In a prosthetic foot an aluminium ankle block is clamped onto a carbon fibre spring. When wet, the carbon would make the aluminium corrode, so something has to keep them apart.

From the leg's axis on the spring's flat seat, x forward, in mm:

- The seat is flat from x = -34.5 to 10. From there the spring rises on a 250 radius, while the block above curves away on a 130 radius.
- Under the highest load the contact may roll forward to about x = 35.
- The block's underside is 46.6 wide at most and starts at x = -34.5. Its rear corners have an 18.5 radius, and from x = -16 its sides draw in on a 158 radius; its edges are rounded by 2.
- Two M8 screws at x = -17, y = ±12.5; two 4 mm dowels at x = -28, y = ±8. All are stainless steel, as is the plate under the spring on which the screw heads bear.
- Each screw clamps with about 15.6 kN.
- At most 1 thick, to save thread.

Yearly need: 1,000.

The separator has to insulate, bear the clamp and take up little screw length. Phenolic laminate sheet, 0.5 mm thick, does all three and can be laser cut.

The liner stops direct contact only. Screws, dowels and plate still join carbon and aluminium electrically, and water can stand in the 0.5 mm gap round the liner. So the block must also be anodised, and on assembly the screw threads, the dowels and the gap along the flat seat must be sealed. Ahead of x = 10 the gap has to stay open, and there the anodising alone protects the block.

The outline follows the block's underside but stays 2.5 mm inside it, clear of the rounded edge. It runs forward to x = 37, just past the farthest rolling contact, so the spring never meets bare aluminium or the liner's front edge. That tongue is cut flat and needs no forming: once clamped, it bends cold onto the spring's 250 mm curve, as the model shows it, with a strain of only 0.5 / (2 × 250) = 0.1%. Its front corners have a 6 mm radius.

The holes are 9 mm for the screws and 4.4 mm for the dowels. The liner therefore drops over the dowels freely, and they locate only the parts that need it.

The model, in build123d:

```python
"""Shim. Lies on the keel's seat and instep and keeps the carbon off the aluminium"""

from build123d import *

WIDTH = 57
SEAT_SLOPE = 20
MID_SLOPE = 12
TOE_RISE = 12
KEEL_T = 6
KEEL_REAR = -34.5
SEAT_END = 10
INSTEP_R = 250
TOP_FLAT, TOP_BALL_R = 56, 170
ANKLE_BOLT_X = -17
ANKLE_BOLT_Y = 12.5
DOWEL_X, DOWEL_Y = -28, 8
DOWEL_CLEAR_D = 4.4
SHIM_T, SHIM_INSET, SHIM_HOLE_D = 0.5, 2.5, 9
SHIM_FRONT, SHIM_FRONT_R = 37, 6  # it lines the rocker as far as the loaded keel rolls onto it
BLOCK_HALF, BLOCK_REAR_R = 23.3, 18.5
BLOCK_SIDE_R, BLOCK_SIDE_TURN = 158, 20.5
INSTEP_TURN = SEAT_SLOPE - MID_SLOPE
ANKLE_BOLTS = [(ANKLE_BOLT_X, y) for y in (-ANKLE_BOLT_Y, ANKLE_BOLT_Y)]
DOWELS = [(DOWEL_X, y) for y in (-DOWEL_Y, DOWEL_Y)]


def keel_line(depth, flat, ball_r):
    """One face of the keel from the side: seat, instep, middle flat, ball and toe."""
    with BuildLine() as line:
        seat = Line((KEEL_REAR - 10, -depth), (SEAT_END, -depth))
        instep = JernArc(seat @ 1, seat % 1, INSTEP_R + depth, INSTEP_TURN)
        middle = Line(instep @ 1, instep @ 1 + (instep % 1) * flat)
        ball = JernArc(middle @ 1, middle % 1, ball_r, MID_SLOPE + TOE_RISE)
        Line(ball @ 1, ball @ 1 + (ball % 1) * 30)
    return Wire(line.edges())


def side_view(top, sole):
    with BuildSketch() as side:
        with BuildLine():
            add([top, sole])
            Line(top @ 0, sole @ 0)
            Line(top @ 1, sole @ 1)
        make_face()
    return side.sketch


def egg(rear, half, corner_r, corner_turn, side_r, side_turn):
    """A straight back, two corners, two long flanks and a round nose."""
    with BuildSketch() as outline:
        with BuildLine():
            back = Line((rear, 0), (rear, half - corner_r))
            corner = JernArc(back @ 1, back % 1, corner_r, -corner_turn)
            flank = JernArc(corner @ 1, corner % 1, side_r, -side_turn)
            TangentArc(flank @ 1, ((flank @ 1).X, -(flank @ 1).Y), tangent=flank % 1)
            mirror([back, corner, flank], Plane.XZ)
        make_face()
    return outline.sketch


def block_outline():
    return egg(KEEL_REAR, BLOCK_HALF, BLOCK_REAR_R, 90, BLOCK_SIDE_R, BLOCK_SIDE_TURN)


def shim_outline():
    block = block_outline()
    with BuildSketch() as outline:
        add(block)
        offset(amount=-SHIM_INSET)
        split(bisect_by=Plane.YZ.offset(SHIM_FRONT), keep=Keep.BOTTOM)
        fillet(outline.vertices().group_by(Axis.X)[-1], SHIM_FRONT_R)
    return outline.sketch


outline = shim_outline()
side = side_view(keel_line(-SHIM_T, TOP_FLAT, TOP_BALL_R - SHIM_T), keel_line(0, TOP_FLAT, TOP_BALL_R))
with BuildPart() as shim:
    with BuildSketch(Plane.XZ):
        add(side)
    extrude(amount=WIDTH, both=True)
    extrude(outline, amount=KEEL_T, both=True, mode=Mode.INTERSECT)
    with Locations(*ANKLE_BOLTS):
        Hole(SHIM_HOLE_D / 2)
    with Locations(*DOWELS):
        Hole(DOWEL_CLEAR_D / 2)

result = shim.part
```
